On the upper turn of a feeder's spiral track, a second row of springs has to be crowded off so that one row goes on. The springs are 12.7 mm across, 6.4 mm high and move clockwise against a wall of 153 mm inner radius. The track is 22 mm wide and slopes 10° down to the wall; its middle is 303.6 mm above the stand at 90° and falls 40 mm a turn as the angle grows. The wall offers M3 threads at 177° (312 mm up) and 181° (301 mm), a push screw at 113° (320.5 mm), and a hole for a pull stud at 110.5° (316.5 mm), which together set this piece over 4 mm. Springs must not catch on it and must return to the wall by 90°; 300 a year.

A second-row spring has its middle 19 mm from whatever the first row leans on, so on a 22 mm track it stays. Moved 5 mm inward, its middle is at 24 mm and it drops.

I use a 2 mm strip that follows the spiral from 189° to 89.6°. Its outer radius is 147.7 mm, on a centre shifted 5.3 mm, so it lies on the wall at 184° and drifts away from it: 3 mm clear at 120°, plus its own 2 mm. Two countersunk M3 holes fix the nose. The push screw flexes the rest up to 1 mm inward, and an M3 stud, welded to the strip's back at 110.5° after rolling and not drawn here, pulls it up to 3 mm outward. Over 165 mm, 3 mm of flexing costs about 64 MPa, easy for 301 spring strip.

The nose starts 4 mm high and is ground over 16 mm to a feather edge on the wall. Beyond 120° the lower edge is cut up to at least 11 mm over the track, so flat springs slip under it and back to the wall. It is laser cut and rolled.

The part in CadQuery (millimetres):

```python
"""Inner guide. A strip that follows the spiral and stands off the wall, leaving room for one row of parts. Its nose is bevelled to a feather edge on the wall.
The origin lies on the bowl's axis, 294.2 mm above the stand, level with the lower edge of the nose."""

import math
import cadquery as cq

CLEAR = {3: 3.4, 4: 4.5, 8: 9, 12: 13}
CSK_HEAD_D = 5.6
TOUCH = 0.03  # what the bevel leaves of the strip's thickness at the feather edge
PAST, THROUGH = 2, 15  # how far a cut runs past an edge, and each way through a curved sheet
PLATE_R = 150
SHEET_T = 2
SKIRT_T = 3
BOWL_IN = PLATE_R + SKIRT_T
LEDGE_W = 22
SPIRAL_PITCH = 40
SPIRAL_BANK = 10
SPIRAL_TOP_Z = 303.6
FLARE_FROM = 90
INNER_FROM, INNER_TO, INNER_NOSE, INNER_STEP, INNER_CORNER = 87.5, 189, 179, 120, 12
INNER_H, INNER_TIP_H, INNER_TAIL_H, INNER_STEP_H, INNER_STEP_SLANT, INNER_OFFSET, INNER_LIFT = 22.5, 4, 8.5, 9.5, 7, 5.3, 2.5
INNER_BEVEL = 16
INNER_SCREWS = ((177, 312), (181, 301))  # angle, height


def sin(angle):
    return math.sin(math.radians(angle))


def cos(angle):
    return math.cos(math.radians(angle))


def polar(radius, angle):
    return (radius * cos(angle), radius * sin(angle))


def facing(angle, radius=0, z=0):
    """The upright plane that looks outward at that angle: x counter-clockwise, y up."""
    return cq.Plane(origin=(*polar(radius, angle), z), xDir=(*polar(1, angle + 90), 0), normal=(*polar(1, angle), 0))


def upright(start, end, z):
    """The place of a plate that stands between two points of the plan: x from start to end, y up from the height z."""
    along = cq.Vector(*end) - cq.Vector(*start)
    return cq.Plane(origin=(*start, z), xDir=along, normal=along.cross(cq.Vector(0, 0, 1))).location


def lead_in(inner, angle, length, z, edge):
    """The place of a bevel inside a rolled sheet whose end, at that angle, faces the parts: x runs along it from the edge, y up from the height z, z away from the metal."""
    return upright(polar(inner + SHEET_T - edge, angle), polar(inner, angle - math.degrees(length / inner)), z)


def spiral_z(angle):
    """Height of the middle of the spiral strip; the angle counts on past 360 down the turns."""
    return SPIRAL_TOP_Z - (angle - FLARE_FROM) * SPIRAL_PITCH / 360


INNER_Z = spiral_z(INNER_TO) - LEDGE_W / 2 * sin(SPIRAL_BANK) + SHEET_T / 2 + INNER_LIFT
INNER_SEAT = (INNER_TO + INNER_NOSE) / 2  # where it lies on the wall
INNER_CENTRE = cq.Vector(*polar(INNER_OFFSET, INNER_SEAT))  # the strip's own centre: seen from here it ends at 189 and 87.5 degrees, from the bowl's axis at 188.8 and 89.6


def inner_guide_strip():
    """The inner guide as rolled and drilled."""
    radius = BOWL_IN - INNER_OFFSET - SHEET_T / 2
    rise = lambda angle: spiral_z(angle) - spiral_z(INNER_TO)
    start = cq.Location(INNER_CENTRE, cq.Vector(0, 0, 1), INNER_TO)
    nose = radius * sin((INNER_TO - INNER_NOSE) / 2)
    tail = radius * sin((INNER_STEP - INNER_FROM) / 2)
    path = cq.Wire.makeHelix(SPIRAL_PITCH, rise(INNER_FROM), radius, lefthand=True).moved(start)
    section = cq.Plane(origin=INNER_CENTRE, xDir=(*polar(1, INNER_TO), 0), normal=(*polar(1, INNER_TO - 90), 0))
    form = cq.Workplane(section).center(radius, INNER_H / 2).rect(SHEET_T, INNER_H).sweep(path, isFrenet=True)

    # sloping nose, and a tail under which flat parts return to the wall
    nose_cut = (
        cq.Workplane(facing((INNER_TO + INNER_NOSE) / 2, radius))
        .polyline([(nose, INNER_TIP_H), (2 * nose, INNER_TIP_H), (2 * nose, 2 * INNER_H), (-nose, 2 * INNER_H), (-nose, INNER_H + PAST)])
        .close()
        .extrude(THROUGH, both=True)
    )
    tail_cut = (
        cq.Workplane(facing((INNER_STEP + INNER_FROM) / 2, radius))
        .polyline([(-tail - PAST, 0), (tail + INNER_STEP_SLANT, 0), (tail, rise(INNER_STEP) + INNER_STEP_H),
                   (-tail - PAST, rise(INNER_FROM) + INNER_H - INNER_TAIL_H)])
        .close()
        .extrude(THROUGH, both=True)
    )
    form = (
        form.cut(nose_cut)
        .cut(tail_cut)
        .edges(cq.selectors.NearestToPointSelector((*polar(BOWL_IN, INNER_NOSE), INNER_H)))
        .fillet(INNER_CORNER)
    )

    # the outer face gives the sheet its outline, with edges square to the surface
    outer = max(form.faces().vals(), key=lambda face: face.Area())
    sheet = cq.Solid.makeSolid(outer.thicken(-SHEET_T).Shells()[0])
    guide = cq.Workplane(obj=sheet)

    # countersunk from the inside
    hole_r, head_r = CLEAR[3] / 2, CSK_HEAD_D / 2
    screw = (
        cq.Workplane("XZ")
        .polyline([(0, -2 * SHEET_T), (head_r, -2 * SHEET_T), (head_r, 0), (hole_r, head_r - hole_r), (hole_r, 2 * SHEET_T), (0, 2 * SHEET_T)])
        .close()
        .revolve(360, (0, 0, 0), (0, 1, 0))
        .val()
    )
    for angle, z in INNER_SCREWS:
        guide = guide.cut(cq.Workplane(obj=screw.moved(facing(angle, BOWL_IN - SHEET_T, z - INNER_Z).location)))
    return guide


INNER_LEAD_IN = cq.Location(INNER_CENTRE) * lead_in(BOWL_IN - INNER_OFFSET - SHEET_T, INNER_TO, INNER_BEVEL, -PAST, TOUCH)

bevel = (
    cq.Workplane(cq.Plane(INNER_LEAD_IN))
    .center(-PAST, 0)
    .box(INNER_BEVEL + 2 * PAST, INNER_H, 2 * SHEET_T, centered=False)
)

result = inner_guide_strip().cut(bevel)
```
